- One of two half shells that hang a spray head under a drone's motor and cover the head's small motor and lead. This half takes the screws' threads.
- Datum: where the rotor's axis crosses the arm; z up, x outward along the arm. The halves meet in the plane y = 0.
- Above: a round spigot at x -3, from z -18 to -40 (free below about z -23), tapering 1° a side from 18.3 to 17.5 mm, with a 4.5 mm hole along y at z -32.5.
- Below: the head's axis is at x -36. Its 50 mm shoulder is at z -183, and a 36 mm collar, tapering 0.6° a side, rises 12 mm above it, with 4.2 mm holes along y at z -177.
- Inside the shell: a motor 28 mm across and 38 mm high.
- Near z -40 it passes an opening 27 mm wide, beside an 11 mm hose.
- The head weighs about 0.2 kg; landings reach 5 g. Chemicals, hosing.
- 20,000 a year.

The head sits 33 mm to one side of its spigot, so the shell has to lean as it goes down. Split along the plane of that lean, it draws straight out of a mould. Glass-filled nylon stands the spray and the shaking.

The outside grows from 12 mm radius at the neck, which passes the narrow opening, to about 25 mm round the motor. The wall is 2.3 mm measured level, which leaves 1.9 mm square to the surface where the side slopes most. At 5 g the head gives about 10 N × 150 mm = 1.5 N m, only some 2 MPa in the closed neck, so the grip matters more than the wall.

At the top the shell thickens inward and is bored to the spigot's taper, slightly under its size, so an M4 bolt through both halves squeezes its lowest 14 mm. At the bottom a 4 mm peg enters the collar's hole and carries the head without a screw. The pad round the peg keeps the head from rattling. It ends 17.75 mm from the head's axis, where the tapered collar's radius is 17.94 mm, so the halves pinch the collar by 0.19 mm a side. A pad that ended at 17.95 mm would barely touch, and leave the head loose on a peg that has 0.2 mm of play in its hole. The other half's designer is asked to end its pad at 17.75 mm too.

Two deep wells with 2.3 mm pilot holes take thread-forming screws from the other half.

CAD program (build123d, mm):

```python
"""Right stalk."""

import math
from functools import cache
from build123d import *

DRAFT = 1.0
WALL = 2.5
CLEAR = {2.9: 3.3, 3: 3.4, 3.5: 4.0, 4: 4.5, 5: 5.5, 6: 6.6}
PILOT = {2.9: 2.3, 3.5: 2.8}
SPIGOT_X = -3
SPIGOT_D = 18.3
SPIGOT_Z = (-18, -40)
SPIGOT_BOLT_Z = -32.5
STALK_PAD = 13
STALK_ROWS = [(-26, -3, 12), (-40, -3, 12), (-55, -3.2, 12.2), (-72, -5, 14), (-92, -11.5, 19.5), (-116, -23.5, 24.5), (-138, -32, 25.3), (-160, -35.3, 24.5), (-183, -36, 22.5)]  # z, centre, radius
STALK_SCREWS = [(-6, -88), (-19, -124)]
SPRAY_X, SPRAY_Z = STALK_ROWS[-1][1], STALK_ROWS[-1][0]
FEED_COLLAR = 36
FEED_PEG_Z = 6


def heading(turn, climb):
    a, b = math.radians(turn), math.radians(climb)
    return Vector(math.cos(a) * math.cos(b), math.sin(a) * math.cos(b), math.sin(b))


def tan(degrees):
    return math.tan(math.radians(degrees))


HERE = Location()
ALONG_Y = Plane.ZX.location  # sketch in z, x
ADD, CUT, COMMON, APART = Mode.ADD, Mode.SUBTRACT, Mode.INTERSECT, Mode.PRIVATE


def outline(points, r=0):
    area = sum(a[0] * b[1] - a[1] * b[0] for a, b in zip(points, points[1:] + points[:1]))
    face = Face(Wire.make_polygon([(x, y, 0) for x, y in (points if area > 0 else points[::-1])]))
    return face.fillet_2d(r, face.vertices()) if r else face


def disc(d, x=0, y=0):
    return Face(Wire.make_circle(d / 2, Plane((x, y, 0))))


def feature(solid, at, mode):
    """Adds or cuts a solid at one place, or at each of a pattern."""
    copies = [place * solid for place in (at if isinstance(at, list) else [at])]
    if mode != APART:
        add(copies, mode=mode)
    return copies[0]


def pad(sketch, z0, z1, draft=0, at=HERE, mode=ADD):
    """Extrudes a sketch from z0 to z1; with draft it narrows toward z1."""
    solid = extrude(sketch, abs(z1 - z0), dir=(0, 0, 1), taper=draft, mode=APART).solid()
    return feature(Pos(0, 0, z0) * (solid if z1 > z0 else solid.mirror(Plane.XY)), at, mode)


def pocket(sketch, z0, z1, draft=0, at=HERE):
    pad(sketch, z0, z1, draft, at, CUT)


def turned(profile, at=HERE, mode=ADD, r=0):
    """Revolves (radius, z) points about z; r rounds the corners that lie off the axis."""
    face = outline(profile)
    if r:
        face = face.fillet_2d(r, [v for v in face.vertices() if v.X > 0])
    return feature(revolve(Plane.XZ * face, Axis.Z, mode=APART).solid(), at, mode)


def trim(origin, normal):
    """Takes off all that lies beyond a plane."""
    split(bisect_by=Plane(origin, z_dir=normal), keep=Keep.BOTTOM)


def other_hand(part):
    with BuildPart() as p:
        add(mirror(part, Plane.XZ, mode=APART))
    return p.part


STALK_BOLT = Pos(SPIGOT_X, 0, SPIGOT_BOLT_Z) * ALONG_Y


def oval(z, x, long, wide):
    """A level section whose seam lies on -y."""
    return Face(Wire(Edge.make_spline([(x + long * math.sin(a), -wide * math.cos(a), z) for a in (k * math.pi / 8 for k in range(16))], periodic=True, parameters=list(range(17)))))


def screw_wells(places, tapped, reach):
    """Wells from outside toward the seam of a shell that lies on +y; their floors take the head, or the thread."""
    floor = 9 if tapped else WALL
    for x, z in places:
        turned([(0, floor), (3.2, floor), (3.2 + reach * tan(DRAFT), floor + reach), (0, floor + reach)], Pos(x, 0, z) * ALONG_Y, CUT)
        pocket(disc((PILOT if tapped else CLEAR)[2.9], z, x), -1, floor + 1, at=ALONG_Y)


def well_posts(places, reach):
    turned([(0, -1), (4.6, -1), (4.6 + reach * tan(DRAFT), reach), (0, reach)], [Pos(x, 0, z) * ALONG_Y for x, z in places])


@cache
def stalk_body(wall=0):
    past = {0: wall, len(STALK_ROWS) - 1: -wall}
    return Solid.make_loft([oval(z + past.get(k, 0), x, r - wall, r - wall).outer_wire() for k, (z, x, r) in enumerate(STALK_ROWS)])


def stalk_half(tapped):
    with BuildPart() as p:
        well_posts(STALK_SCREWS, 30)
        pad(disc(8, SPRAY_Z + FEED_PEG_Z, SPRAY_X), FEED_COLLAR / 2 + 5, FEED_COLLAR / 2 - 0.25, DRAFT, ALONG_Y)  # the pad pinches the head's tapered collar, and the peg enters its hole
        pad(disc(4, SPRAY_Z + FEED_PEG_Z, SPRAY_X), FEED_COLLAR / 2, FEED_COLLAR / 2 - 2.4, DRAFT, ALONG_Y)
        add(stalk_body(1), mode=COMMON)
        add(stalk_body() - stalk_body(2.3))
        (top, end), r = SPIGOT_Z, SPIGOT_D / 2 - 0.04
        turned([(r, top), (11, top), (11, end - 3), (r - (top - end) * tan(DRAFT), end)], Pos(SPIGOT_X, 0) * Rot(0, 0, -90))  # tapered like the spigot, which the neck squeezes from the shell's top down to the spigot's end
        pad(disc(9), 10, STALK_PAD, DRAFT, STALK_BOLT)
        pocket(disc(CLEAR[4]), 0, STALK_PAD, at=STALK_BOLT)
        trim((0, 0, 0), (0, -1, 0))
        trim((0, 0, STALK_ROWS[0][0] - 0.1), heading(90, 90 - DRAFT))
        trim((0, 0, SPRAY_Z + 0.1), heading(90, DRAFT - 90))
        screw_wells(STALK_SCREWS, tapped, 30)
    return p.part


@cache
def make_right_stalk():
    return other_hand(stalk_half(True))


result = make_right_stalk()
```
